Inside an optical encoder a glass disc spins between a housing and a circuit board. This part closes the gap round it against dust and stray light, and it holds the light source over the disc's track.

Datum: the housing's rear face, z = 0, on the axis; angles from the horizontal.
- Housing: 62 mm across, M2.5 threads on a 54 mm circle at 30°, 150°, 210° and 330°.
- Disc: 43 mm across, z = 2.55 to 4.05. Track at radius 18.5, read at 270°.
- Board: 62 mm across, underside at z = 6.5, held by screws in the same four places. At 270° it has a notch 9.6 mm wide, in to radius 13.7.
- Light source: can 4.7 mm across with a 5.4 mm flange, 6.2 mm from flange to lens, glued in. It must shine squarely on the track, with the lens about 1 mm off the glass.
- Sensor board below the disc: a sector from 218° to 322°, out to radius 29.

Up to 100 °C. 3,000 a year.

One moulding does both jobs, so the light's place follows from the same four screws that hold the board.

- The ring is 6.5 mm high, the board's distance, with a 1.5 mm wall. Four inner bosses with 2.8 mm holes give the screws something solid to clamp.
- An arm 9 mm wide reaches in at 270° through the board's notch, 0.3 mm clear on each side. Its underside is at z = 5.5, 1.45 above the disc.
- On the arm stands a tube with a 4.8 mm bore at radius 18.5. The can's flange stops on its end at z = 11.3, so the lens ends at 5.1, about 1 mm off the glass. Bore and end together aim the beam.

Black PBT-GF30 blocks light and keeps its size when warm. All shapes draw along the axis, the walls with about 1° of draft, so a plain two-plate mould makes it.

CAD program (OpenSCAD, mm):

```openscad
// Dust ring. Closes the gap between housing and main board, and holds the emitter over the disc's track.

$fn = 96;

ENCODER_D = 62;
TRACK_R = 18.5;
DUST_H = 6.5;
DUST_WALL = 1.5;
HOLDER_W = 9;
HOLDER_IN = 14;
HOLDER_FROM = 5.5;
HOLDER_T = 3.2;
EMITTER_D = 4.7;
EMITTER_SEAT = 11.3;
BOARD_PCD = 54;
BOARD_ANGLES = [30, 150, 210, 330];

outside = ENCODER_D / 2;
room_r = outside - DUST_WALL;
boss_r = 5.2 / 2;
boss_fillet = 0.6;
holder_r = 1;
taper = 1;
eps = 0.01;

// Round post with radius r at z = 0, narrowing upwards by angle, over longer at both ends
module drafted(r, angle, over) {
    translate([0, 0, -over])
        cylinder(h = DUST_H + 2 * over,
                 r1 = r + over * tan(angle),
                 r2 = r - (DUST_H + over) * tan(angle));
}

// Fills the corner between a boss and the wall
module corner_fillet() {
    y = boss_r + boss_fillet;
    x = sqrt(pow(room_r - boss_fillet, 2) - y * y);
    k = (room_r + 0.5) / (room_r - boss_fillet);
    difference() {
        translate([0, 0, -2 * eps])
            linear_extrude(DUST_H + 4 * eps)
                polygon([[x, y], [x, boss_r - 0.2], [room_r + 0.5, boss_r - 0.2], [k * x, k * y]]);
        translate([x, y, 0])
            drafted(boss_fillet, taper, 3 * eps);
    }
}

module boss() {
    hull()
        for (x = [0, 10])
            translate([BOARD_PCD / 2 + x, 0, 0])
                drafted(boss_r, -taper, 2 * eps);
    for (side = [0, 1])
        mirror([0, side, 0])
            corner_fillet();
}

module room() {
    difference() {
        drafted(room_r, taper, eps, $fn = 360);
        for (a = BOARD_ANGLES) // screw bosses
            rotate([0, 0, a])
                boss();
    }
}

module holder() {
    hull()
        for (x = [-1, 1] * (HOLDER_W / 2 - holder_r),
             y = [-(outside - 0.7 - holder_r), -(HOLDER_IN + holder_r)])
            translate([x, y, HOLDER_FROM])
                cylinder(h = HOLDER_T, r1 = holder_r, r2 = holder_r - HOLDER_T * tan(taper));
}

difference() {
    union() {
        difference() {
            cylinder(h = DUST_H, r1 = outside, r2 = outside - 0.12, $fn = 360);
            room();
        }
        holder();
        // the emitter's tube: its bore and its end aim the beam
        translate([0, -TRACK_R, HOLDER_FROM + HOLDER_T - eps])
            cylinder(h = EMITTER_SEAT - HOLDER_FROM - HOLDER_T + eps,
                     r1 = EMITTER_D / 2 + 1.6, r2 = EMITTER_D / 2 + 1.5);
    }
    translate([0, -TRACK_R, -eps])
        cylinder(h = EMITTER_SEAT + 2 * eps, r = EMITTER_D / 2 + 0.05);
    for (a = BOARD_ANGLES)
        rotate([0, 0, a])
            translate([BOARD_PCD / 2, 0, -eps])
                cylinder(h = DUST_H + 2 * eps, r = 1.4);
}
```
